- Keeps hands, hoses and rags out of the belt drive at either end of a rolling base.
- Datum: the base's centre, and the floor.
- Hangs under a deck whose underside is 130 mm up. The deck has M4 threads, 6 mm deep, 197 mm out and 70 mm to either side.
- Fits between two bearing plates 191 mm apart, whose outer faces are 210 mm out. One of them shifts up to 1.25 mm either way to tension the belt. The wheels run outside the plates, 220 to 258 mm out, under the deck, which ends 260 mm out.
- The pulleys behind it end 172 mm out; the belt's upper run is 87 mm above the floor and must be covered. The lower run, at 38 mm, may stay open. These heights are the link belt's; at the other end the drive belt's upper run is 91 mm up or more, and its motor pulley reaches down to 56 mm.
- Leave at least 40 mm to the floor for cables and sills.
- No load but kicks and knocks; comes off for belt service.
- Yearly need: 400.

This is a guard with no working load, so 1 mm steel sheet with one bend is enough. It is laser-cut, folded and powder coated.

At 188 mm long it leaves 1.5 mm at each bearing plate, and 0.25 mm at the one that shifts when this is fully in, so it drops out without moving them. Its face hangs 208 mm out, 2 mm inside the plates' faces and 12 mm behind the wheels, which with the deck's edge take most knocks first. It reaches down 80 mm, to 50 mm above the floor, and so covers the upper belt run by 37 mm, and the motor pulley at the other end by 6 mm, while cables and sills pass beneath.

The top flange is 18 mm deep and ends 18 mm clear of the pulleys. Its two 4.5 mm holes lie 11 mm behind the face, under the deck's threads, so a driver reaches both screws from below.

The part in CadQuery (millimetres):

```python
"""End skirt. It hangs from z = 0, the deck's underside, 130 mm above the floor.
Its outside is y = 0, 208 mm from the base's centre; y points inward and x runs along the skirt."""

import cadquery as cq

CLEAR = {3: 3.4, 4: 4.5, 5: 5.5, 6: 6.6, 8: 9}  # ISO 273, medium
SHEET = 1
DECK_T = 10
DECK_Z = 140
UNDER = DECK_Z - DECK_T
AXLE_Y = 137.5
AXLE_PLATE_W = 84
END_SKIRT_FOOT = 50
SKIRT_FLANGE = 18
END_SKIRT_SCREWS = (-70, 70)
SKIRT_SCREW_IN = 11

length = 2 * AXLE_Y - AXLE_PLATE_W - 3
foot = END_SKIRT_FOOT
screws = END_SKIRT_SCREWS

sheet = (
    cq.Workplane("YZ")
    .moveTo(SKIRT_FLANGE, 0)
    .lineTo(2 * SHEET, 0)
    .tangentArcPoint((0, -2 * SHEET), relative=False)
    .lineTo(0, foot - UNDER)
    .lineTo(SHEET, foot - UNDER)
    .lineTo(SHEET, -2 * SHEET)
    .tangentArcPoint((2 * SHEET, -SHEET), relative=False)
    .lineTo(SKIRT_FLANGE, -SHEET)
    .close()
    .extrude(length / 2, both=True)
)
sheet = (
    sheet.faces(">Z")
    .workplane(origin=(0, 0, 0))
    .pushPoints([(x, SKIRT_SCREW_IN) for x in screws])
    .hole(CLEAR[4], SHEET)
)

result = sheet
```
